Closure for the filler of a robot's clean-water tank, opened at every filling by someone with wet hands.

- The opening is a plain round hole of 110 mm in the tank's flat top, whose wall is 4 mm thick.
- A foam ring of 132 mm bore lies round the hole on the same surface. The cap must not touch it.
- The robot's roof is 12 mm above the tank's top, and a lid closes over it. Nothing of the cap may stand above the roof.
- The pump draws 0.4 litres a minute, and this is the tank's only way to take in air.
- Water sloshes while the robot drives and brakes.
- It must lift straight out, without tools or a thread, and survive being dropped.
- Quantity: 1,500 a year.

The tank has to breathe through this opening, so the cap gets no seal and no thread. It is a loose plug that rests by its rim.

It is injection-moulded in polypropylene, which takes drops and water well. The plug is 18 mm deep and tapers from 109.2 to 107.6 mm. That leaves 0.4 mm all round at the top, enough for the pump's air once it is past the rim, and little enough to hold back most of a splash. The taper finds the hole by itself and also serves as draft.

The rim is 128 mm across. It rests 9 mm wide on the tank and stays 2 mm clear of the foam ring.

Four grooves in the rim's underside let the tank breathe. An unbroken flat ring would have no gap for air: a film of water can seal it on the tank, and the pump's suction then pulls it tighter. The grooves are 4 mm wide and 1 mm deep, spread evenly, and run from the plug to the rim's edge. Together they open about 16 mm², through which the pump's air passes at 0.4 m/s, and they leave 2 mm of the rim's thickness above them. Water that splashes out through them can run back the same way.

The plug is hollow from above, with walls and floor of about 3 mm. A single rib across this dish is the grip. It ends 1 mm below the rim's top, so the whole cap rises only 3 mm above the tank and the lid has room. The rib is 2.6 mm thick at its foot and 1.8 mm at its top.

CAD program (build123d, mm):

```python
"""Tank cap. A plug with a grip across its dish; grooves under its rim let the tank breathe"""

import math
from build123d import *

FILL_D = 110


def spot(axis, level, u, v):
    """A point of the sketch plane across that axis: (y, z) across x, (x, z) across y, (x, y) across z."""
    if isinstance(axis, Plane):
        return axis.from_local_coords((u, v, level))
    return Vector({"x": (level, u, v), "y": (u, level, v), "z": (u, v, level)}[axis])


def bends_of(corners):
    """Each corner (u, v, radius) with its radius and the directions to its two neighbours."""
    points = [Vector(c[0], c[1]) for c in corners]
    for k, p in enumerate(points):
        yield p, (*corners[k], 0)[2], (points[k - 1] - p).normalized(), (points[(k + 1) % len(points)] - p).normalized()


def sketch(axis, level, corners):
    """A closed outline of lines with rounded corners."""
    runs = []
    for p, r, a, b in bends_of(corners):
        half = math.acos(max(-1, min(1, a.dot(b)))) / 2
        run = [p + a * (r / math.tan(half)), p + (a + b).normalized() * (r / math.sin(half) - r), p + b * (r / math.tan(half))] if r else [p]
        runs.append([spot(axis, level, q.X, q.Y) for q in run])
    edges = []
    for run, following in zip(runs, runs[1:] + runs[:1]):
        if len(run) == 3:
            edges.append(Edge.make_three_point_arc(*run))
        if (following[0] - run[-1]).length > 1e-6:
            edges.append(Edge.make_line(run[-1], following[0]))
    return Face(Wire(edges))


def across(half):
    """An outline from its half on the +u side."""
    return half + [(-c[0], *c[1:]) for c in half[::-1] if c[0]]


def pad(axis, start, end, corners, mode=Mode.ADD):
    """Extrudes an outline between two levels."""
    way = spot(axis, end, 0, 0) - spot(axis, start, 0, 0)
    extrude(sketch(axis, start, corners), amount=way.length, dir=way.normalized(), mode=mode)


def turned(corners, mode=Mode.ADD):
    """Revolves (radius, z) corners about z."""
    revolve(sketch("y", 0, corners), Axis.Z, mode=mode)


r = FILL_D / 2
with BuildPart() as p:
    turned([(0, -18), (r - 1.2, -18, 4), (r - 0.4, 0), (r + 9, 0), (r + 8.8, 3, 1.5), (r - 3.3, 3, 2), (r - 4.1, -15, 1.5), (0, -15)])
    pad("x", -r + 3, r - 3, across([(1.3, -16), (0.9, 2)]))
    for axis in ("x", "y"):
        for s in (-1, 1):  # air grooves; each starts 0.1 inside the plug's side and runs out below, so that no undercut is left
            pad(axis, s * (r - 0.5), s * (r + 10), across([(2.15, -3), (1.95, 1)]), Mode.SUBTRACT)

result = p.part
```
